This central frame joins the folding wings, cell, electronics and shells of a 120 g flying toy. Millimetres: x forward from the middle, y left, z up from the floor.

- Wings turn on 2 mm pins along x at y ±20.5, z 69.5. Their knuckles fill x −13.1 to 14.1, radius 4.5.
- When level, each wing's ridge (x ±7.2, top 5.3 above the pin) stops at y ±20.4. A rotor 27.5 from the pin may lift with 5 N.
- Beside each knuckle a 1.6 × 51 spring wire lies at y ±16.0, z 66.3. Held near its ends, it bends 0.7 under 20 N.
- The 37 × 25 × 7.5 pouch cell is changed from below.
- The circuit board's underside is at z 78.4, with 1.4 screws at (2.2, ±11.8) and (−13.6, −5).
- Shells rest at z 74.2; their end walls stand at x −25.1 and 26.1.
- 1.7 screws hold the shells: from below at (23.4, ±5.5) and (−19.8, −8), from above at (−21.3, 0). The tank's 1.8 pegs enter the roof at (23.6, ±11); the rear fender's tab drops over a 1.8 peg at (−23.2, −9).
- Folded down, each wing stops under the box at z 64.5.
- The battery door's top is at z 65.25, with 1.7 screws from below at (22.9, 0) and (−21.3, 0).
- The 4.5 × 5.9 × 6 battery socket drops in from above at (−19.8, 5.5), its mouth down at z 65.95. The cell's leads leave its rear end at y −4.6.
- The motors' plugs, 4.3 × 2.6, pass up through the lugs at x 20.5 and −19, y ±17.
- 100,000 a year.

The wings load this frame at small lugs and stops, so it needs a tough plastic that moulds thin: PA6, injection moulded. A box open below holds the cell with 0.3 mm play at each end. Its sides thin from 0.9 mm at the roof to 0.7 mm at the open edge, and its roof is 0.7 mm thick.

Hollow lugs stand at each end of the wing knuckles, with 0.2 mm play and 2.3 mm cheeks for the pins. The pin and wire holes run along x, across the mould's opening, so each end needs a slide.

A 5 N lift gives 5 × 27.5 / 5 = 27.5 N at the upper stop. The ridge overlaps it by 14.4 × 0.6 mm, which makes about 3 MPa. Each spring wire lies in two ears about 2.1 mm thick, with 1.75 mm holes. At 10 N an ear, the bearing pressure is also about 3 MPa. Three posts on the roof carry the board.

The part in build123d (millimetres):

```python
"""Chassis."""

from math import cos, radians, sin, sqrt, tan
from build123d import *

HINGE_Y, HINGE_Z = 20.5, 69.5
FRAME = 0.7
DRAFT = 1.0
GAP = 0.1  # from the wing's stop to the pin's plane, and past the end of a cut
LEAD = 0.3  # lead-in chamfers
KNURLED = 0.02  # under a knurl, whose teeth stand 0.1 higher
SLIP = 0.05  # round the battery socket and the tank's pegs
SMALL_PILOT = 1.1
SMALL_BOSS = 3.4
PILOT = 1.3
CLEAR = 1.9
BOSS = 3.6
KNUCKLE_X0 = -13.1
KNUCKLE_X1 = 14.1
RIDGE_HALF = 7.2
HINGE_PIN = 2
DETENT_HOLE = 1.75
DETENT_R = 5.5
DETENT_ANGLE = 35
EAR_THICK, EAR_Y, WIRE_WAY_Y, WIRE_WAY_Z = 2.2, 17.8, 17.1, 67.4  # the detent wire lies in an ear at each end of the chassis, and passes under the lugs' cheeks
PEG = 1.8
LEAD_WAYS = (20.5, -19)  # x at which the motor leads cross the hinge
BODY_X0, BODY_X1, BAY_HALF, BELLY_Z, DECK_Z = -25, 26, 14.2, 64.55, 74.2
LUG_R, LUG_PLAY, LUG_SKIRT_Z, LUG_CHEEK = 4.7, 0.2, 67.6, 2.2
TAB_Z = 75.4
CELL_X, CELL_SIZE, CELL_PLAY, BAY_WALL = 2.2, (37, 25, 7.5), 0.3, 0.9
HEAD_SCREWS, TANK_SCREW, TAIL_SCREW = [(23.4, 5.5), (23.4, -5.5)], (-19.8, -8), (-21.3, 0)
TANK_PEGS = [(23.6, 11), (23.6, -11)]
TAIL_PEG = (-23.2, -9)
DOOR_SCREWS = [(22.9, 0), TAIL_SCREW]
BOARD_Z = 78.4
BOARD_SCREWS = [(2.2, 11.8), (2.2, -11.8), (-13.6, -5)]
BATTERY_SOCKET = (-19.8, 5.5)
LEDGE = 0.4
CELL_LEAD_Y = -4.6
CELL_LEAD_WAY = 3.6
POWER_SIZE = (4.5, 5.9, 6)
LEAD_HOLE_Y, LEAD_HOLE = 17, (5.2, 3.2)  # a motor's plug passes it


def turned(profile):
    """A solid of revolution about z from (radius, z) corners."""
    return Solid.revolve(Face(Wire.make_polygon([(r, 0, z) for r, z in profile])), 360, Axis.Z)


def cone(x, y, root, tip, d, draft=DRAFT):
    """A round body of diameter d at its root that narrows toward its tip."""
    return Pos(x, y) * turned([(0, root), (d / 2, root), (d / 2 - abs(tip - root) * tan(radians(draft)), tip), (0, tip)])


def block(x0, x1, y0, y1, root, tip, draft=DRAFT):
    """A block of these sides at its root that narrows toward its tip."""
    long, wide, high, way = abs(x1 - x0), abs(y1 - y0), abs(tip - root), 1 if tip > root else -1
    less, foot = high * tan(radians(draft)), Plane((min(x0, x1), (y0 + y1 + way * wide) / 2, root), x_dir=(1, 0, 0), z_dir=(0, -way, 0))
    return Solid.make_wedge(long, high, wide, less, less, long - less, wide - less, foot)


def bore(x, y, mouth, end, d, lead=LEAD, draft=0.0):
    """A cored hole with a lead-in at its mouth."""
    way = 1 if end > mouth else -1
    return Pos(x, y) * turned([(0, mouth), (d / 2 + lead, mouth), (d / 2, mouth + way * lead), (d / 2 - abs(end - mouth) * tan(radians(draft)), end), (0, end)])


def peg(x, y, root, tip, d, lead=LEAD, draft=0.0):
    """A peg with a lead-in at its tip."""
    way, end = 1 if tip > root else -1, d / 2 - abs(tip - root) * tan(radians(draft))
    return Pos(x, y) * turned([(0, root), (d / 2, root), (end, tip - way * lead), (end - lead, tip), (0, tip)])


def along_x(shape, y, z):
    """Lays a shape that was drawn along z on the line through (y, z) along x."""
    return Pos(0, y, z) * Rot(0, 90, 0) * shape


def outline(points):
    """A closed face on the xy plane; a point in a list of its own is passed by an arc."""
    edges, ring = [], [*points, points[0]]
    for k, point in enumerate(points):
        if isinstance(point, list):
            edges.append(Edge.make_three_point_arc(ring[k - 1], point[0], ring[k + 1]))
        elif not isinstance(ring[k + 1], list):
            edges.append(Edge.make_line(point, ring[k + 1]))
    return Face(Wire(edges))


def lengthwise(points, x0, x1):
    """A cross profile (y, z), extruded along x."""
    return Solid.extrude(Plane.YZ.offset(x0) * outline(points), (x1 - x0, 0, 0))


DETENT_Y, DETENT_Z = HINGE_Y - DETENT_R * cos(radians(DETENT_ANGLE)), HINGE_Z - DETENT_R * sin(radians(DETENT_ANGLE))
LUGS = [(KNUCKLE_X1 + LUG_PLAY, BODY_X1), (KNUCKLE_X0 - LUG_PLAY, BODY_X0)]  # inner and outer end of each hinge lug
ROOF_Z, DOOR_Z = DECK_Z - FRAME, BELLY_Z + FRAME
POWER_Z = DOOR_Z + FRAME  # the battery socket's mouth


def lug_profile(side, wall=0.0):
    r = LUG_R - wall
    round_top = [(side * HINGE_Y, HINGE_Z + r), [(side * (HINGE_Y + r / sqrt(2)), HINGE_Z + r / sqrt(2))], (side * (HINGE_Y + r), HINGE_Z)]
    if wall:
        return [(side * BAY_HALF, HINGE_Z + r), *round_top, (side * (HINGE_Y + r + 0.15), BELLY_Z - 1), (side * (BAY_HALF + 0.15), BELLY_Z - 1)]
    return [(side * (BAY_HALF - 0.6), DECK_Z), *round_top, [(side * (HINGE_Y + r / sqrt(2)), HINGE_Z - r / sqrt(2))], (side * HINGE_Y, HINGE_Z - r), (side * (BAY_HALF - 0.6), HINGE_Z - r)]


def hinge_hole(inner, outer):
    """The pin's seat in a lug's cheek, and the way to it through the lug's end wall."""
    way, seat = 1 if outer > inner else -1, HINGE_PIN - KNURLED
    mouth = inner + way * (LUG_CHEEK + 0.2)
    return turned([(0, outer), (seat / 2 + LEAD, outer), (seat / 2 + LEAD, mouth), (seat / 2, mouth - way * LEAD), (seat / 2, inner - way * GAP), (0, inner - way * GAP)])


def detent_hole(inner, outer):
    """The detent wire's seat in an ear."""
    return bore(0, 0, outer, outer - (EAR_THICK + GAP) * (1 if outer > inner else -1), DETENT_HOLE, 0.2)


def round_socket(more, root, tip, draft):
    """A block that stands this much outside the battery socket."""
    (x, y), long, wide = BATTERY_SOCKET, POWER_SIZE[0] / 2 + more, POWER_SIZE[1] / 2 + more
    return block(x - long, x + long, y - wide, y + wide, root, tip, draft)


with BuildPart() as chassis:
    add(block(BODY_X0, BODY_X1, -BAY_HALF, BAY_HALF, DECK_Z, BELLY_Z, 0.6))
    for side in (1, -1):
        for inner, outer in LUGS:
            way = 1 if outer > inner else -1
            add(lengthwise(lug_profile(side), -30, 30) & block(inner, outer, -30, 30, DECK_Z, BELLY_Z, 0.6))
            add(lengthwise(lug_profile(side, BAY_WALL), -30, 30) & block(inner + way * (LUG_CHEEK + 0.2), outer - way * 1.1, -30, 30, DECK_Z, BELLY_Z - 2, -0.6), mode=Mode.SUBTRACT)
            add(block(inner + way * (LUG_CHEEK + 0.15), outer + way, side * (BAY_HALF + 0.1), side * 30, LUG_SKIRT_Z, BELLY_Z - 1, -0.6), mode=Mode.SUBTRACT)
            add(along_x(hinge_hole(inner, outer), side * HINGE_Y, HINGE_Z), mode=Mode.SUBTRACT)
            add(block(inner - way, inner + way * (LUG_CHEEK + 1), side * (BAY_HALF - 0.05), side * WIRE_WAY_Y, WIRE_WAY_Z, BELLY_Z - 1, -0.6), mode=Mode.SUBTRACT)
            add(block(outer - way * (EAR_THICK + 0.1), outer, side * (BAY_HALF - 0.6), side * (EAR_Y + 0.1), DECK_Z, BELLY_Z, 0.6))
            add(along_x(detent_hole(inner, outer), side * DETENT_Y, DETENT_Z), mode=Mode.SUBTRACT)
        add(block(-RIDGE_HALF, RIDGE_HALF, side * (BAY_HALF - 2), side * (HINGE_Y - GAP), DECK_Z, TAB_Z, 0))  # the wing's upper stop
        for x in LEAD_WAYS:
            with BuildSketch(Plane.XY.offset(DECK_Z)):
                with Locations((x, side * LEAD_HOLE_Y)):
                    RectangleRounded(*LEAD_HOLE, 0.8)
            extrude(amount=-2, mode=Mode.SUBTRACT)
    add(block(BODY_X0 + BAY_WALL, BODY_X1 - BAY_WALL, BAY_WALL - BAY_HALF, BAY_HALF - BAY_WALL, ROOF_Z, BELLY_Z - 1, -0.6), mode=Mode.SUBTRACT)  # battery bay
    front, rear, wall_y = CELL_X + CELL_SIZE[0] / 2 + CELL_PLAY, CELL_X - CELL_SIZE[0] / 2 - CELL_PLAY, BAY_HALF - BAY_WALL / 2
    add(block(front, front + FRAME + 0.05, -wall_y, wall_y, ROOF_Z, DOOR_Z, 0.5))
    for y0, y1 in ((-wall_y, CELL_LEAD_Y - CELL_LEAD_WAY / 2), (CELL_LEAD_Y + CELL_LEAD_WAY / 2, wall_y)):  # each side of the cell's leads
        add(block(rear - BAY_WALL, rear, y0, y1, ROOF_Z, DOOR_Z, 0.6))
    add(round_socket(BAY_WALL + SLIP, ROOF_Z, DOOR_Z, 0.6))
    for (x, y), wall in zip(DOOR_SCREWS, (BODY_X1 - BAY_WALL / 2, BODY_X0 + BAY_WALL / 2)):
        add(block(front + FRAME / 2 if x > 0 else x + BOSS / 2, wall, y - BOSS / 2, y + BOSS / 2, ROOF_Z, DOOR_Z, 0.6))
        add(bore(x, y, DOOR_Z, ROOF_Z - 1, PILOT), mode=Mode.SUBTRACT)
    for x, y in BOARD_SCREWS:
        add(cone(x, y, DECK_Z, BOARD_Z, SMALL_BOSS + 0.2))
        add(bore(x, y, BOARD_Z, DECK_Z, SMALL_PILOT), mode=Mode.SUBTRACT)
    for x, y in (*HEAD_SCREWS, TANK_SCREW):
        add(cone(x, y, ROOF_Z, DECK_Z, CLEAR, 0), mode=Mode.SUBTRACT)
    add(bore(*TAIL_SCREW, DECK_Z, ROOF_Z - 1, PILOT), mode=Mode.SUBTRACT)
    add(peg(*TAIL_PEG, DECK_Z, TAB_Z, PEG))
    for x, y in TANK_PEGS:
        add(bore(x, y, DECK_Z, ROOF_Z, PEG + 2 * SLIP), mode=Mode.SUBTRACT)
    add(round_socket(SLIP, POWER_Z, DECK_Z, -0.6), mode=Mode.SUBTRACT)  # the socket drops onto two ledges, which take the plug's pull
    add(round_socket(SLIP + 0.4, DECK_Z, DECK_Z - 0.4, 45), mode=Mode.SUBTRACT)
    add(round_socket(SLIP, DOOR_Z, POWER_Z, 0) & block(-30, 0, BATTERY_SOCKET[1] - POWER_SIZE[1] / 2 + LEDGE, BATTERY_SOCKET[1] + POWER_SIZE[1] / 2 - LEDGE, DOOR_Z, POWER_Z, 0), mode=Mode.SUBTRACT)

result = chassis.part
```
